In the greased, closed gearbox of an exoskeleton's knee, an idler gear must carry torque from a 17-tooth pinion to a 54-tooth output wheel, both of module 1.5 and 25° pressure angle, at centre distances of 42 and 69.75 mm on one straight line. It runs in two closed needle bearings for 12 mm journals, each rated at 12 kN static, whose mouths face each other 17 mm apart with 8.8 mm of usable depth; from the lower mouth, the pinion's teeth lie between 0.5 and 16.5 mm and the wheel's between 1.5 and 13.5 mm. The wheel swings through 122° and delivers 120 N m in a step and 190 N m at peak, low mass matters, and 100 idlers are needed a year.

The centre distances leave 39 teeth for the idler. Its face is 16 mm wide, to use the pinion's whole width and cover the wheel's.

In a step the wheel takes 120 / 0.0405 = 3.0 kN. Both meshes push the idler the same way, so it passes 6 kN to its bearings, 3 kN each, and 4.7 kN each at peak. That stays well under 12.

The wheel's swing turns the idler by only 122 × 54 / 39 = 169°, so the same teeth take the load at every step. I therefore choose 16MnCr5, hobbed and case-hardened for a hard flank over a tough root. Journals and gear are one piece, because a fitted hub would need room between the bearings. The journals are ground after hardening, since the needles run directly on them. Each is 9.1 mm long and leaves 0.2 mm of end play.

To save mass, the body is turned down to a 3 mm web with six holes of 10.5 mm. A rim of about 4 mm stays under the tooth roots. A 7 mm bore through the shaft saves more and holds grease for both bearings.

The part in build123d (millimetres):

```python
"""Knee idler."""

import math
from functools import cache
from build123d import *

CASE_FLOOR = -18
LEAD = 0.4
COARSE = 1.5
PRESSURE_ANGLE = 25
BACKLASH = 0.08
IDLER_Z = {"hip": 26, "knee": 39}
LOW_PLANE = (-17.5, -9.5)
MID_PLANE = (-8.7, -0.7)
TOP_PLANE = (0.5, 16.5)
GEAR_ROOM = 17
CUP_8, CUP_10, CUP_12, CUP_BASE, END_PLAY = (8, 12, 8), (10, 14, 10), (12, 16, 10), 1.2, 0.2
FRAME_CUPS = [(CUP_12, GEAR_ROOM), (CUP_12, GEAR_ROOM), (CUP_8, 0)]  # the closed needle bearings of idler, pinion shaft, lay shaft and carrier, and where their mouths lie
CASE_CUPS = {joint: [first, (CUP_10, LOW_PLANE[1]), (CUP_8, CASE_FLOOR), (CUP_8, CASE_FLOOR)] for joint, first in (("hip", (CUP_10, LOW_PLANE[1])), ("knee", (CUP_12, 0)))}
CUT, UP = Mode.SUBTRACT, (Align.CENTER, Align.CENTER, Align.MIN)


def sin(a):
    return math.sin(math.radians(a))


def cos(a):
    return math.cos(math.radians(a))


def polar(r, a, x=0):
    return x + r * cos(a), r * sin(a)


def circle_of(r, count, start=0, x=0):
    return [polar(r, start + k * 360 / count, x) for k in range(count)]


def level(z):
    return Plane.XY.offset(z)


CENTRE = [(0, 0)]


def turned(profile, mode=Mode.ADD):
    """A body of revolution about Z from (radius, z) corners."""
    revolve(Face(Wire.make_polygon([(r, 0, z) for r, z in profile])), Axis.Z, mode=mode)


def bore(points, d, z0, z1, lead=0, on=Plane.XY, mode=CUT):
    """Holes from their mouth at z0 to z1, with a lead-in chamfer or countersink."""
    with Locations(*[on.location * Pos(x, y, z0) * Rot(180 * (z1 < z0), 0, 0) for x, y in points]):
        Cylinder(d / 2, abs(z1 - z0), align=UP, mode=mode)
        if lead:
            Cone(d / 2 + lead, d / 2, lead, align=UP, mode=mode)


def recess(r0, r1, z0, z1):
    turned([(r0, z0), (r1, z0), (r1, z1), (r0, z1)], CUT)


@cache
def tooth_outline(module, count):
    """Involute teeth; one tooth points along +X. The hob's root radius is left out"""
    pitch = module * count / 2
    base, root, tip = pitch * cos(PRESSURE_ANGLE), pitch - 1.25 * module, pitch + module
    involute = lambda r: math.tan(math.acos(base / max(r, base))) - math.acos(base / max(r, base))
    half = lambda r: math.degrees((math.pi * module / 2 - BACKLASH) / (2 * pitch) + involute(pitch) - involute(r))
    with BuildSketch() as teeth:
        with BuildLine():
            for k in range(count):
                a, b = k * 360 / count, (k + 1) * 360 / count
                ThreePointArc(*[polar(r, a - half(r)) for r in (root, pitch, tip)])
                ThreePointArc(*[polar(tip, a + way * half(tip)) for way in (-1, 0, 1)])
                ThreePointArc(*[polar(r, a + half(r)) for r in (tip, pitch, root)])
                Line(polar(root, a + half(root)), polar(root, b - half(root)))
        make_face()
    return teeth.sketch


def gear(module, count, z0, z1):
    extrude(level(z0) * tooth_outline(module, count), z1 - z0, dir=(0, 0, 1))


WEB_T, SHAFT_BORES = 3, {"knee idler": 7, "hip idler": 5, "pinion": 5, "lay": 4}
IDLER_WEB = [(sum(TOP_PLANE) + way * WEB_T) / 2 for way in (-1, 1)]


def under_rim(module, count):
    """The radius that leaves a rim of 1.2 tooth depths under the roots."""
    return module * (count / 2 - 4)


def journal(d, z0, z1):
    """The profile of a shaft's end, from its shoulder at z0."""
    return [(d / 2, z0), (d / 2, z1 - math.copysign(LEAD, z1 - z0)), (d / 2 - LEAD, z1), (0, z1)]


def in_cup(cup, shoulder, way):
    """Diameter, shoulder and tip of a journal that runs in a needle cup, whose base takes its end play."""
    (d, _, length), mouth = cup
    return d, shoulder, mouth + way * (length - CUP_BASE - END_PLAY)


JOURNALS = {shaft: (in_cup(CASE_CUPS[joint][k], low, -1), in_cup(FRAME_CUPS[k], high, 1)) for shaft, joint, k, low, high in (
    ("knee idler", "knee", 0, *TOP_PLANE), ("hip idler", "hip", 0, *TOP_PLANE), ("pinion", "knee", 1, MID_PLANE[0], TOP_PLANE[1]), ("lay", "knee", 2, LOW_PLANE[0], MID_PLANE[1]))}


def gear_shaft(name):
    low, high = JOURNALS[name]
    turned(journal(*low)[::-1] + journal(*high))


def shaft_bore(name):
    """It lightens the shaft, and holds grease for the cups at both ends."""
    low, high = JOURNALS[name]
    bore(CENTRE, SHAFT_BORES[name], low[2], high[2])


joint = "knee"

with BuildPart() as part:
    gear_shaft(f"{joint} idler")
    gear(COARSE, IDLER_Z[joint], *TOP_PLANE)
    shaft_bore(f"{joint} idler")
    for web, face in zip(IDLER_WEB, TOP_PLANE):
        recess(6.6, under_rim(COARSE, IDLER_Z[joint]), web, face)
    if joint == "knee":
        bore(circle_of(16, 6), 10.5, *TOP_PLANE)

result = part.part
```
